The upper end of a small double-acting steam cylinder must be closed, with the piston rod passing through. Heights are from the cylinder's end face.

- Cylinder: 40 mm flange, 26 mm mouth 4 mm deep, four M3 threads on a 33 mm circle. A steam notch 4 mm wide and 3.5 mm deep enters the mouth from one side and must stay open. The joint's gasket is 0.43 mm thick when squeezed.
- The piston rises to 2.5 mm below the end face.
- Rod: 4.96 mm, sliding 50.8 mm, with up to 5 N sideways from its links. The cover helps to guide it.
- Rod seal: bought packing, 5 × 8 × 4.5 mm, pressed by a gland with a 7.92 mm boss on two M2.5 studs 17 mm apart. The gland's top stands 6.5 mm above its seat.
- The rod's lock nut comes down to 23.7 mm.
- Steam at 2 bar, about 134 °C; 4 bar proof.
- 100 a year.

The rod has to run true to the bore, so the spigot that centres the cover and the hole that guides the rod are turned in one chucking, from grey iron bar. The oval stuffing box is milled afterwards.

The spigot is 25.96 mm across and 2 mm long. Through the gasket it enters the mouth by 1.57 mm, so the piston clears it by 0.9 mm and 1.9 mm of the steam notch stays open beneath it.

The plate is 41 mm across and 5 mm thick. At proof, 0.4 MPa on the 26 mm mouth lifts it with 212 N, or 53 N a screw.

The box stands 9 mm above the plate. Its bore is 8 mm across and 8 mm deep, for the packing and 3.5 mm of gland boss, with 2.5 mm walls. Below it, 8 mm of 5 mm hole guides the rod. The fitted gland's top is at 20.9 mm, under the lock nut's lowest point.

The model, in CadQuery:

```python
"""Top cover. z = 0 is the plate's underside, 0.43 mm above the cylinder's end face."""

from math import acos, cos, degrees, radians, sin
import cadquery as cq

PITCH = {2: 0.4, 2.5: 0.45, 3: 0.5, 4: 0.7, 5: 0.8, 6: 0.75}  # M6 is the fine pipe thread
CLEAR = {2: 2.4, 2.5: 2.9, 3: 3.4, 4: 4.5, 5: 5.5}
PLAY = 0.04
EDGE = 0.4
SMALL_TAP = 7
COVER_D = 41
COVER_T = 5
COVER_PCD = 33
SPIGOT_T = 2
MOUTH_D = 26
PISTON_ROD_D = 5
BOX_W = 13
BOX_H = 9
GLAND_BOLT = 8.5
BOX_D = 8
BOX_DEPTH = 8


def polar(length, angle, start=(0, 0)):
    return start[0] + length * cos(radians(angle)), start[1] + length * sin(radians(angle))


COVER_HOLES = [polar(COVER_PCD / 2, angle) for angle in range(45, 360, 90)]


def tapped(body, points, d, depth):
    """A blind thread, drilled two pitches deeper."""
    return body.pushPoints(points).cboreHole(d - PITCH[d], d, depth, depth + 2 * PITCH[d])


def oval(width, span, end=7):
    """A two-bolt flange, long in Y."""
    slope = degrees(acos((width - end) / 2 / span))
    top, bottom = (0, span), (0, -span)
    return (
        cq.Workplane("XY")
        .moveTo(*polar(width / 2, 90 - slope))
        .lineTo(*polar(end / 2, 90 - slope, top))
        .threePointArc((0, span + end / 2), polar(end / 2, 90 + slope, top))
        .lineTo(*polar(width / 2, 90 + slope))
        .threePointArc((-width / 2, 0), polar(width / 2, 270 - slope))
        .lineTo(*polar(end / 2, 270 - slope, bottom))
        .threePointArc((0, -span - end / 2), polar(end / 2, 270 + slope, bottom))
        .lineTo(*polar(width / 2, 270 + slope))
        .threePointArc((width / 2, 0), polar(width / 2, 90 - slope))
        .close()
    )


def stuffing_box(body, rod, d, depth, span, thread, thread_depth):
    body = body.pushPoints([(0, 0)]).cboreHole(rod, d, depth)
    return tapped(body, [(0, -span), (0, span)], thread, thread_depth)


spigot = MOUTH_D - PLAY
cover = (
    cq.Workplane("XY")
    .circle(spigot / 2)
    .extrude(-SPIGOT_T)
    .faces("<Z")
    .edges()
    .chamfer(EDGE)
    .union(cq.Workplane("XY").circle(COVER_D / 2).extrude(COVER_T))
    .union(oval(BOX_W, GLAND_BOLT).extrude(COVER_T + BOX_H))
)
cover = (
    cover.faces(">Z")
    .workplane(origin=(0, 0, 0))
    .pushPoints(COVER_HOLES)
    .hole(CLEAR[3])
)
cover = stuffing_box(cover, PISTON_ROD_D, BOX_D, BOX_DEPTH, GLAND_BOLT, 2.5, SMALL_TAP)

result = cover
```
